- Sits between a robot's force sensor and its gripper, and houses the gripper's motor driver.
- Datum: the sensor's face, z toward the gripper.
- Sensor: 75 mm across; pilot bore 31.5 mm, 6 deep; four M6 threads on 50 at 45°; supply lead comes out of the middle.
- Gripper base: a 75 mm disc, held by four M4 screws at (±12, ±29). The driver, potted to IP67, hangs from its centre: 26 x 20 mm, 12 high with its socket, and a motor socket 3 mm beyond the −x end.
- The motor's lead, 4 mm, comes down through the base at x = −30 and must reach the driver.
- Load: 5 kg held about 150 mm away. Every millimetre of length adds to the wrist's load.
- A foam band grips the outside, so it must be round and smooth. One is needed each year.

Two bolt patterns that don't match need an adapter, and the driver needs shelter from knocks, so one short disc does both. Its joints have no seal, so damp can get in; the driver's IP67 potting has to keep that out. It is turned from 6061, 75 mm across and 17 mm thick, with a 5 mm pilot for the sensor's bore.

The driver goes into a well 36 mm wide and 15 mm deep. The module's corners reach 16.4 mm from the axis, and 3 mm stays under it for the supply lead, which enters by a 22 mm hole through the pilot.

The well can't be much wider: the countersinks of the M6 screws start 18.3 mm from the axis, just outside it. Sinking those heads lets the gripper's base lie flat on top. The four M4 threads are 11 mm deep and stay blind.

A channel 8 mm wide and 8 mm deep leads from the well to below the motor's lead. The mill cuts well, channel and holes after turning.

The part in FreeCAD (millimetres):

```python
"""Gripper coupling."""

import math
import FreeCAD as App
import Part
from FreeCAD import Vector

PITCH = {2: 0.4, 2.5: 0.45, 3: 0.5, 4: 0.7, 5: 0.8, 6: 1, 8: 1.25, 10: 1.5, 12: 1.75}
CLEAR = {2: 2.4, 2.5: 2.9, 3: 3.4, 4: 4.5, 5: 5.5, 6: 6.6, 8: 9, 10: 11, 12: 13.5}
SUNK_HEAD = 2.24  # head of a countersunk screw, in thread diameters
SLIP = 0.04  # a pilot is this much under its bore
LEAD_IN = 0.5
TOOL_PCD = 50
TOOL_SCREW = 6
TOOL_PILOT = 31.5
COUPLING_T = 17
GRIPPER_D = 75
GRIPPER_SCREWS = (12, 29)
MOTOR_LEAD_X = -30
MIDDLE = [(0, 0)]


def polar(r, degrees):
    return r * math.cos(math.radians(degrees)), r * math.sin(math.radians(degrees))


def ring(pcd, count, start=0):
    return [polar(pcd / 2, start + 360 * k / count) for k in range(count)]


def grid(xs, ys):
    return [(x, y) for x in xs for y in ys]


def both(v):
    return -v, v


def holes(shape, z, points, *steps, sink=0):
    """Holes down from height z: each step is a diameter and the depth that it reaches; sink is a countersink's diameter."""
    top = 0
    if sink:
        d = steps[0][0]
        top = (sink - d) / 2
        shape = shape.cut([Part.makeCone(d / 2, sink / 2, top, Vector(x, y, z - top)) for x, y in points])
    for d, depth in steps:
        shape = shape.cut([Part.makeCylinder(d / 2, depth - top, Vector(x, y, z - depth)) for x, y in points])
        top = depth
    return shape


def tapped(size, depth):
    """A blind thread and the tap drill's hole under it."""
    return (size, depth), (round(size - PITCH[size], 1), depth + 3 * PITCH[size])


def tool_pilot():
    pilot = Part.makeCylinder((TOOL_PILOT - SLIP) / 2, 5, Vector(0, 0, -5))
    return pilot.makeChamfer(LEAD_IN, [e for e in pilot.Edges if isinstance(e.Curve, Part.Circle) and e.CenterOfMass.z < -4.9])


SENSOR_SCREWS = ring(TOOL_PCD, 4, 45)
COUPLING_SCREWS = grid(both(GRIPPER_SCREWS[0]), both(GRIPPER_SCREWS[1]))
MODULE_WELL, WELL_WAY_D, LEAD_CHANNEL = (36, 15), 22, (8, 8)  # in the coupling: its room, the way from the force sensor, and the way to the motor

r, (wide, deep) = GRIPPER_D / 2, LEAD_CHANNEL
coupling = Part.makeCylinder(r, COUPLING_T)
coupling = coupling.makeChamfer(LEAD_IN, [e for e in coupling.Edges if isinstance(e.Curve, Part.Circle)])
coupling = coupling.fuse(tool_pilot()).removeSplitter()
coupling = holes(coupling, COUPLING_T, SENSOR_SCREWS, (CLEAR[TOOL_SCREW], COUPLING_T), sink=SUNK_HEAD * TOOL_SCREW)
coupling = holes(coupling, COUPLING_T, COUPLING_SCREWS, *tapped(4, 11))
coupling = holes(coupling, COUPLING_T, MIDDLE, MODULE_WELL, (WELL_WAY_D, COUPLING_T + 5))

# the lead channel starts inside the well and has a round outer end
floor = COUPLING_T - deep
a = Vector(MOTOR_LEAD_X, wide / 2, floor)
b = Vector(MOTOR_LEAD_X - wide / 2, 0, floor)
c = Vector(MOTOR_LEAD_X, -wide / 2, floor)
d = Vector(0, -wide / 2, floor)
e = Vector(0, wide / 2, floor)
channel = Part.Wire([
    Part.Arc(a, b, c).toShape(),
    Part.LineSegment(c, d).toShape(),
    Part.LineSegment(d, e).toShape(),
    Part.LineSegment(e, a).toShape(),
])
coupling = coupling.cut(Part.Face(channel).extrude(Vector(0, 0, deep)))

result = coupling.removeSplitter()
Part.show(result)
```
